Design the lower shell of a waterproof carry case for card slabs; 20,000 a year, -40 to 80 °C, IP67. From the centre of its 244 x 185 mm opening (y forward), the room inside is 119 mm deep. The lid's 7 mm sponge cord runs 5.75 mm outside the opening, in a groove 6.4 wide and 9.5 deep. The lid turns 100° on 3 mm pins at y -113, rim height, its knuckles filling x 29.5-44, 54.5-64 and 73.5-85 each side; its stop lugs, at x 74-79, reach y -120.5, where the case also stands. Two 26 mm wide latch levers, at x ±75, hook upward at y 105.7, 4 mm below the rim. Each turns on a link from the lid, whose inner face lies at y 111, and has barbed tabs that reach 1.7 mm out from its sides at y 97.5, 38 to 45 mm down. Handle legs at x ±46 to ±52.5 turn on 3 mm pins at y 102.5, 48.5 mm down, and lift 70 N. Ridges on the legs' inner faces, 8 to 13 mm from the pins, stand 1.6 mm proud and click into the shell with the handle upright or folded. The hinge and handle pins are knurled to 3.5 mm at their outer ends, over 16 and 3.5 mm, and are pressed into the shell there. An M5 x 8 valve insert faces forward at y 104, 25 mm down; the valve's 10 x 2 mm O-ring seals on the face round it. Padlock holes line up at x ±99.5, y 109. Cases stack in 31 mm wide, 4.5 mm deep lid recesses at x ±75, which start at y ±60 and run outward.

The shell is injection-moulded in impact-copolymer PP, which stays tougher in the cold than a homopolymer. Walls are 3.5 mm with 2° of draft, and the sprue enters the middle of the floor.

- **Seal:** a 3.5 mm wide tongue enters the lid's groove. It rises from 4.6 mm to 5.3 mm toward the ends, where the shells give most. The flanges meet before the cord is crushed.
- **Latches:** each catch has a 1.2 mm lip that keeps the lever's nose in. Ribs 4.4 mm thick guard both sides and carry the beads for its tabs.
- **Handle:** each pin is held in a lug and in the inner latch guard, so it isn't a cantilever.
- **Rear:** arched runners stop the open lid at their heads and are feet at their far ends. Knuckle windows alternate, so the mould halves form the bore.
- **Valve:** a 16 mm boss has air slots beside the insert.
- **Underside:** four 29 x 23 mm feet fit the recesses with about 1 mm of play at each side.

CAD program (FreeCAD, mm):

```python
"""Base."""

import FreeCAD as App
import Part
from FreeCAD import Vector
from math import cos, radians, sin, sqrt, tan

INSIDE_L, INSIDE_W, CORNER_R = 244, 185, 15.5
WALL = 3.5
BASE_H, BASE_DRAFT, BASE_EDGE = 122.5, 2, 12
BAND, SKIRT_H, SKIRT_T = 12, 6, 2.5  # the rim round the seal
RIM_DRAFT, RIB_DRAFT = 2, 0.5
BRIM_Y = 116  # the flange between the latches
LOCK_Y = 114.5
LOCK_R = 24
LOCK_HOLE, LOCK_AT = 6.5, (99.5, 109)  # for a 5 mm shackle
PANEL_Y, PANEL_Z, PANEL_SIZE, PANEL_R, PANEL_DEPTH = 9.5, -75, (133, 66), 10, 0.4
DIMPLE_D, DIMPLE_H = 5, 1.5  # where the sprue is drilled off
BAND_Y, FLOOR_Z = INSIDE_W / 2 + BAND, WALL - BASE_H
ROOT_Y = INSIDE_W / 2 - 3  # the base's ribs start here, behind the wall
SEAL_OFFSET = 5.75
TONGUE_W = 3.5
TONGUE_H = 4.6
TONGUE_RISE = 0.7
RIB_PITCH = 75
RIB_SPAN = 40.5
RIB_T = 5
RIB_R = 12
FIN_Y = 114
BAY_IN, BAY_OUT = RIB_PITCH - RIB_SPAN / 2, RIB_PITCH + RIB_SPAN / 2
BAY = BAY_IN + RIB_T, BAY_OUT - RIB_T  # the room for a latch
PIN_D = 3
PIN_HOLE = 3.2
HINGE_Y, KNUCKLE_R, KNUCKLE_GAP, LID_SWING = -113, 5.5, 0.4, 100
LID_KNUCKLES = [(25, 33, 39, 44), (54.5, 60, 64), (73.5, 79, 85)]
BASE_KNUCKLES = [(44, 49, 54.5), (64, 69, 73.5), (85, 93, 105)]
HINGE_END, HINGE_END_SLANT, HINGE_ROOT = 101.5, 20, 1.5 - BAND_Y
STAND, LUG_H, LUG_X = 120.5, 8.5, (74, 79)  # the lid's lugs are feet and opening stops
GUSSET_Z = -30  # ribs under the base's knuckles
RUNNER_T, ARCH_Y, ARCH_Z, SOLE_Z = 5, 104, (-38, -78), (-102, -112)  # arched ribs in line with the lugs, the rear feet
RUNNER_X, RUNNER_BAY = sum(LUG_X) / 2, (LID_KNUCKLES[-1][0], LID_KNUCKLES[-1][-1])
HEAD_X, HEAD_Z, SHUT_OFF = RUNNER_BAY[0] - 0.5, -11, tan(radians(3))
HEAD_SIDE = Vector(HEAD_X, HINGE_ROOT, 0), Vector(1, -SHUT_OFF, tan(radians(RIB_DRAFT)))
HEAD_LEDGE = Vector(0, -STAND, HEAD_Z), Vector(0, SHUT_OFF, 1)
STACK_Y, STACK_SIZE, STACK_H, STACK_T = 72, (29, 23), 4.5, 3  # stacking feet
LINK_T = 5
LINK_TOP = 116
NOSE_AT = (105.7, -5.5)
NOSE_R = 1.5
LIP_H = 1.2  # the catch's lip, ramped on both sides
BEAD_R, GUARD_BEAD_Y, GUARD_BEAD_Z = 1.7, 99.4, -46
GUARD_T, GUARD_Y = 4.4, 117  # ribs beside the levers; the inner ones and the handle's lugs reach a little further forward than the brim
GUARD_Z, GUARD_END_Z = -60, -78  # they run on past the levers' tails and shield them
PLAY = (PIN_HOLE - PIN_D) / 2  # the handle's detent grooves have this much more radius than the legs' ridges
HANDLE_AT = (102.5, -48.5)
LEG_IN = 46
HANDLE_LUG_X, HANDLE_LUG, PUNCH_HOLE = 41.1, 14, 5  # the pins are driven through holes in the outer guards
DETENT_R, DETENT_H, DETENT_SPAN = 3, 1.6, (8, 13)
VALVE_AT, VALVE_BOSS, AIR_SLOT = (104, -25), 16, (9, 2)
INSERT_D, INSERT_L, VENT_D = 6, 8, 5.5


def wall_y(z):
    """The outside of the base's front wall at height z."""
    return INSIDE_W / 2 + WALL + z * tan(radians(BASE_DRAFT))


def rounded(length, width, radius, z=0):
    """A rectangle with rounded corners."""
    x, y = length / 2 - radius, width / 2 - radius
    arcs = [
        Part.makeCircle(radius, Vector(u, v, z), Vector(0, 0, 1), turn, turn + 90)
        for u, v, turn in ((x, y, 0), (-x, y, 90), (-x, -y, 180), (x, -y, 270))
    ]
    edges = []
    for arc, following in zip(arcs, arcs[1:] + arcs[:1]):
        edges += [arc, Part.makeLine(arc.Vertexes[-1].Point, following.Vertexes[0].Point)]
    return Part.Wire(edges)


def round_top(body, radius):
    """The body with the edges of its top face rounded."""
    top = max(body.Faces, key=lambda face: face.CenterOfMass.z)
    return body.makeFillet(radius, top.Edges)


def tapered(length, width, radius, height, draft):
    """A block with rounded corners that stands on the XY plane and narrows upward."""
    inset = height * tan(radians(draft))
    foot = rounded(length, width, radius)
    top = rounded(length - 2 * inset, width - 2 * inset, radius - inset, height)
    return Part.makeLoft([foot, top], True, True)


def tub(offset, z, height, draft, edge=0):
    """The opening's outline, grown by offset, at z, tapering up or down over height, with its far edge rounded."""
    body = tapered(INSIDE_L + 2 * offset, INSIDE_W + 2 * offset, CORNER_R + offset, abs(height), draft)
    if edge:
        body = round_top(body, edge)
    if height < 0:
        body = body.rotated(Vector(0, 0, 0), Vector(1, 0, 0), 180)
    return body.translated(Vector(0, 0, z))


def ring(offset, width, z, height):
    """A tongue or groove round the rim, with 1 degree of draft on both flanks."""
    inner = offset - width / 2 + abs(height) * tan(radians(1))
    return tub(offset + width / 2, z, height, 1).cut(tub(inner, z + height, -height, 1))


def profile(*corners):
    """A face in the YZ plane through corners (y, z), or (y, z, radius) where one is rounded."""
    points = [Vector(0, c[0], c[1]) for c in corners]
    edges, ends = [], []
    for i, (corner, point) in enumerate(zip(corners, points)):
        if len(corner) == 2:
            ends += [point, point]
            continue
        radius = corner[2]
        back = (points[i - 1] - point).normalize()
        ahead = (points[(i + 1) % len(points)] - point).normalize()
        half = back.getAngle(ahead) / 2
        start = point + back * (radius / tan(half))
        end = point + ahead * (radius / tan(half))
        middle = point + (back + ahead).normalize() * (radius / sin(half) - radius)
        edges.append(Part.Arc(start, middle, end).toShape())
        ends += [start, end]
    for start, end in zip(ends[1::2], ends[2::2] + ends[:1]):
        edges.append(Part.makeLine(start, end))
    return Part.Face(Part.Wire(Part.sortEdges(edges)[0]))


def beyond(origin, normal):
    """The space on the side of a plane that its normal points to."""
    space = Part.makeBox(2 * INSIDE_L, 2 * INSIDE_L, INSIDE_L, Vector(-INSIDE_L, -INSIDE_L, 0))
    space.Placement = App.Placement(origin, App.Rotation(Vector(0, 0, 1), normal))
    return space


def rib(face, x0, x1):
    """A (y, z) profile from x0 to x1, thinning both ways from the parting."""
    thin = BASE_H * tan(radians(RIB_DRAFT))
    corners = [(x0, 0), (x0 + thin, -BASE_H), (x1 - thin, -BASE_H),
               (x1, 0), (x1 - thin, BASE_H), (x0 + thin, BASE_H), (x0, 0)]
    front = Part.Face(Part.makePolygon([Vector(x, -INSIDE_W, z) for x, z in corners]))
    body = face.translated(Vector(x0 - 1, 0, 0)).extrude(Vector(x1 - x0 + 2, 0, 0))
    return body.common(front.extrude(Vector(0, 2 * INSIDE_W, 0)))


def rod(at, d, x0, x1):
    """A cylinder along X through the point (y, z)."""
    return Part.makeCylinder(d / 2, x1 - x0, Vector(x0, *at), Vector(1, 0, 0))


def pair(*shapes):
    """The shapes, and their mirror images on the left."""
    return [*shapes, *(shape.mirror(Vector(0, 0, 0), Vector(1, 0, 0)) for shape in shapes)]


def beads(y, start, end):
    """Half-round beads on both sides of both latch bays, thinning from height start down to end."""
    length = start - end
    tip = BEAD_R - length * tan(radians(RIB_DRAFT))
    return pair(*(Part.makeCone(BEAD_R, tip, length, Vector(x, y, start), Vector(0, 0, -1)) for x in BAY))


def knuckles(rows, gap=0):
    """One hinge's knuckles with their webs. The hinge's end slants."""
    start = Vector(0, HINGE_Y + KNUCKLE_R, 0)
    end = Vector(0, HINGE_Y + sqrt(KNUCKLE_R**2 - 4**2), -4)
    barrel = Part.Arc(start, Vector(0, HINGE_Y - KNUCKLE_R, 0), end).toShape()
    web = Part.makePolygon([end, Vector(0, HINGE_Y + KNUCKLE_R, -4), Vector(0, HINGE_ROOT, -5),
                            Vector(0, HINGE_ROOT, 0), start])
    section = Part.Face(Part.Wire([barrel, *web.Edges]))
    slant, lean = radians(HINGE_END_SLANT), tan(radians(RIM_DRAFT))
    ends = [beyond(Vector(HINGE_END, HINGE_Y, 0), Vector(cos(slant), -sin(slant), rise)) for rise in (lean, -lean)]
    return [rib(section, row[0] + gap, row[-1] - gap).cut(ends) for row in rows]


def windows(rows, side):
    """The windows that open toward side. They alternate, so that the mould's halves form the bore."""
    r = PIN_HOLE / 2
    spans = [span for row in rows for span in list(zip(row, row[1:]))[side > 0::2]]
    shapes = []
    for x0, x1 in spans:
        start, end = Vector(x0, HINGE_Y - r, 0), Vector(x0, HINGE_Y + r, 0)
        arc = Part.Arc(start, Vector(x0, HINGE_Y, -side * r), end).toShape()
        sides = Part.makePolygon([end, Vector(x0, HINGE_Y + r + 0.3, side * 6),
                                  Vector(x0, HINGE_Y - r - 0.3, side * 6), start])
        shapes.append(Part.Face(Part.Wire([arc, *sides.Edges])).extrude(Vector(x1 - x0, 0, 0)))
    return pair(*shapes)


def flange(corner_h):
    """The flange beside the latches: the brim over the handle and two padlock corners."""
    gap = 2 * BAY_OUT - RIB_T
    corners = round_top(tapered(INSIDE_L + 2 * BAND, 2 * LOCK_Y, LOCK_R, corner_h, RIM_DRAFT), 1)
    corners = corners.cut(
        Part.makeBox(gap, 3 * LOCK_Y, 3 * corner_h, Vector(-gap / 2, -1.5 * LOCK_Y, -1.5 * corner_h))
    )
    brim = tapered(2 * (BAY_IN + RIB_T) - 1, 2 * BRIM_Y, 3, WALL, RIM_DRAFT)
    front = Part.makeBox(2 * INSIDE_L, INSIDE_W, 3 * corner_h,
                         Vector(-INSIDE_L, INSIDE_W / 2 - CORNER_R, -1.5 * corner_h))
    holes = pair(Part.makeCylinder(LOCK_HOLE / 2, corner_h + 2, Vector(*LOCK_AT, -1)))
    return corners.fuse(brim).common(front).cut(holes)


def tongue():
    """The seal's tongue, whose round crest sags toward the middle of the long sides."""
    x, top = INSIDE_L / 2 + SEAL_OFFSET + TONGUE_W, TONGUE_H + TONGUE_RISE
    start, end = Vector(-x, -INSIDE_W, top), Vector(x, -INSIDE_W, top)
    crest = Part.Arc(start, Vector(0, -INSIDE_W, TONGUE_H), end).toShape()
    sides = Part.makePolygon([end, Vector(x, -INSIDE_W, 2 * top), Vector(-x, -INSIDE_W, 2 * top), start])
    above = Part.Face(Part.Wire([crest, *sides.Edges])).extrude(Vector(0, 2 * INSIDE_W, 0))
    return round_top(ring(SEAL_OFFSET, TONGUE_W, 0, top + 1).cut(above), 1)


def runner():
    """An arched rib on the rear wall: the open lid's lug lands on one end, and the case stands on the other."""
    reach, swing = -STAND - HINGE_Y, radians(LID_SWING)
    sole = [(reach * cos(swing) - z * sin(swing), reach * sin(swing) + z * cos(swing)) for z in (-2, LUG_H)]
    stop = [(1 - BAND_Y, sole[0][1] + 0.2), *((HINGE_Y + u, v) for u, v in sole)]
    y, z = stop[-1]
    side = profile((-ROOT_Y, -1), (0.9 - BAND_Y, -1), *stop, (y, z - 6, 3), *((-ARCH_Y, z, 15) for z in ARCH_Z),
                   *((-STAND, z, 3) for z in SOLE_Z), (-ROOT_Y, SOLE_Z[1] - 4))
    x, tip = RUNNER_X, RUNNER_T / 2 - (STAND - ROOT_Y) * tan(radians(RIB_DRAFT))
    corners = [(x - RUNNER_T / 2, -ROOT_Y), (x - tip, -STAND), (x + tip, -STAND),
               (x + RUNNER_T / 2, -ROOT_Y), (x - RUNNER_T / 2, -ROOT_Y)]
    plan = Part.Face(Part.makePolygon([Vector(u, v, -BASE_H) for u, v in corners])).extrude(Vector(0, 0, BASE_H))
    head = side.extrude(Vector(x, 0, 0)).common(beyond(*HEAD_SIDE)).common(beyond(*HEAD_LEDGE))
    return head.fuse(side.extrude(Vector(BAY_OUT, 0, 0)).common(plan))


def detent_groove(way, length):
    """The groove in a handle lug that takes the leg's ridge when the leg points along way."""
    start = Vector(LEG_IN + DETENT_R - DETENT_H, *HANDLE_AT) + Vector(*way) * (DETENT_SPAN[0] - 1)
    radius = DETENT_R + PLAY
    return Part.makeCone(radius, radius + length * tan(radians(RIB_DRAFT)), length, start, Vector(*way))


def panel(depth):
    """The end panel's recess, reaching depth outward from its floor."""
    floor = wall_y(PANEL_Z) + (INSIDE_L - INSIDE_W) / 2 - PANEL_DEPTH
    lean = tan(radians(BASE_DRAFT))
    recess = Part.Face(rounded(*PANEL_SIZE, PANEL_R))
    recess.Placement = App.Placement(
        Vector(floor, PANEL_Y, PANEL_Z),
        App.Rotation(Vector(0, 1, 0), Vector(lean, 0, 1), Vector(1, 0, -lean), "ZXY"),
    )
    return recess.extrude(Vector(depth, 0, 0))


def slot(length, width, z):
    """A slot's outline along X."""
    r = width / 2
    x = length / 2 - r
    return Part.Wire([
        Part.makeCircle(r, Vector(x, 0, z), Vector(0, 0, 1), -90, 90),
        Part.makeLine(Vector(x, r, z), Vector(-x, r, z)),
        Part.makeCircle(r, Vector(-x, 0, z), Vector(0, 0, 1), 90, 270),
        Part.makeLine(Vector(-x, -r, z), Vector(x, -r, z)),
    ])


def vent():
    """The insert's stepped hole, and the slots that lead air past it."""
    depth = VALVE_AT[0] - ROOT_Y
    inset = depth * tan(radians(RIB_DRAFT))
    length, width = AIR_SLOT
    air = Part.makeLoft([slot(length, width, 0), slot(length - 2 * inset, width - 2 * inset, depth)], True, True)
    hole = Part.makeCylinder(INSERT_D / 2, INSERT_L + 1).fuse([Part.makeCylinder(VENT_D / 2, depth), air])
    hole.Placement = App.Placement(
        Vector(0, *VALVE_AT),
        App.Rotation(Vector(0, 0, 1), Vector(-1, 0, 0), Vector(0, -1, 0), "ZXY"),
    )
    return hole


def stacking_foot():
    """A hollow foot under the floor, its wall thinning downward."""
    height = STACK_H + 1
    grow = height * tan(radians(RIM_DRAFT))
    length, width = (size - 2 * STACK_T + 2 * grow for size in STACK_SIZE)
    hollow = tapered(length, width, RIB_R - RIB_T - STACK_T + grow, height, RIM_DRAFT)
    foot = tapered(*STACK_SIZE, RIB_R - RIB_T, height, RIM_DRAFT)
    return (
        foot.rotated(Vector(0, 0, 0), Vector(1, 0, 0), 180)
        .translated(Vector(0, 0, 1 - BASE_H))
        .cut(hollow.translated(Vector(0, 0, -BASE_H - STACK_H)))
    )


# Skirt, open at the front and at the runners; flange, body, seal tongue
front_gap = Part.makeBox(2 * BAY_OUT - RIB_T, BAND, SKIRT_H,
                         Vector(RIB_T / 2 - BAY_OUT, BAND_Y - BAND / 2, -WALL - SKIRT_H))
runner_gap = Part.makeBox(RUNNER_BAY[1] - RUNNER_BAY[0], BAND, SKIRT_H,
                          Vector(RUNNER_BAY[0], -BAND_Y - BAND / 2, -WALL - SKIRT_H))
base = (
    tub(BAND, 0, -SKIRT_H, RIM_DRAFT, 0.8)
    .cut(tub(BAND - SKIRT_T, -SKIRT_H, SKIRT_H - WALL, RIM_DRAFT))
    .cut([front_gap, *pair(runner_gap)])
    .fuse(flange(WALL).mirror(Vector(0, 0, 0), Vector(0, 0, 1)))
    .fuse(tub(WALL, 0, -BASE_H, BASE_DRAFT, BASE_EDGE))
    .fuse(tongue())
    .cut(pair(panel(2)))
)

# Latch guards with their beads, and handle lugs with their grooves
guards = [profile((ROOT_Y, 0), (y, 0), (y - 0.6, GUARD_Z, 10), (ROOT_Y, GUARD_END_Z)) for y in (GUARD_Y, FIN_Y)]
z = HANDLE_AT[1] - HANDLE_LUG
lug = profile((ROOT_Y, 0), (GUARD_Y, 0), (GUARD_Y - 0.6, z, 5), (ROOT_Y, z - 0.5))
base = (
    base
    .fuse(pair(rib(guards[0], BAY[0] - GUARD_T, BAY[0]), rib(guards[1], BAY[1], BAY[1] + GUARD_T),
               rib(lug, HANDLE_LUG_X, HANDLE_LUG_X + GUARD_T)))
    .fuse(beads(GUARD_BEAD_Y, -1, GUARD_BEAD_Z))
    .cut(pair(rod(HANDLE_AT, PIN_HOLE, HANDLE_LUG_X, BAY[0]), rod(HANDLE_AT, PUNCH_HOLE, BAY[1], BAY_OUT),
              *(detent_groove(way, HANDLE_LUG) for way in ((0, 1, 0), (0, 0, -1)))))
)

# Catches: the link lies against the tip, and the lever's nose bears behind the lip
y, z = NOSE_AT
seat, top = z + NOSE_R, LINK_TOP - LINK_T
catch = profile((ROOT_Y, 0), (top, 0), (top, -2), (y + 3, seat - LIP_H), (y + 2, seat - LIP_H), (y + 2 - LIP_H, seat), (ROOT_Y, seat))
base = base.fuse(pair(rib(catch, BAY[0] - 1, BAY[1] + 1)))

# Hinges
inner, middle, outer = knuckles(BASE_KNUCKLES, KNUCKLE_GAP)
gusset = profile((-ROOT_Y, -1), (HINGE_Y + 3, -1), (HINGE_Y + 3, 1.5 - KNUCKLE_R), (-ROOT_Y, GUSSET_Z))
base = (
    base
    .fuse(pair(inner, middle.cut(beyond(*HEAD_SIDE)), outer))
    .fuse(pair(runner(), *(rib(gusset, x + 1, x + 1 + WALL) for x, *_ in BASE_KNUCKLES)))
    .cut(windows(BASE_KNUCKLES, 1))
    .cut(windows(BASE_KNUCKLES, -1))
)

# Stacking feet that sit in the ribs of the lid below
foot = stacking_foot()
base = base.fuse([foot.translated(Vector(x, y, 0)) for x in (-RIB_PITCH, RIB_PITCH) for y in (-STACK_Y, STACK_Y)])

# Valve boss
boss = Part.makeCone(VALVE_BOSS / 2 + 0.3, VALVE_BOSS / 2, VALVE_AT[0] - ROOT_Y,
                     Vector(0, ROOT_Y, VALVE_AT[1]), Vector(0, 1, 0))
base = base.fuse(boss).cut(vent())

# Room and sprue dimple
base = (
    base
    .cut(tub(0, 0, FLOOR_Z, BASE_DRAFT, BASE_EDGE - WALL))
    .cut(Part.makeCone(DIMPLE_D / 2, 0, DIMPLE_H, Vector(0, 0, -BASE_H)))
)

result = base.removeSplitter()
Part.show(result)
```
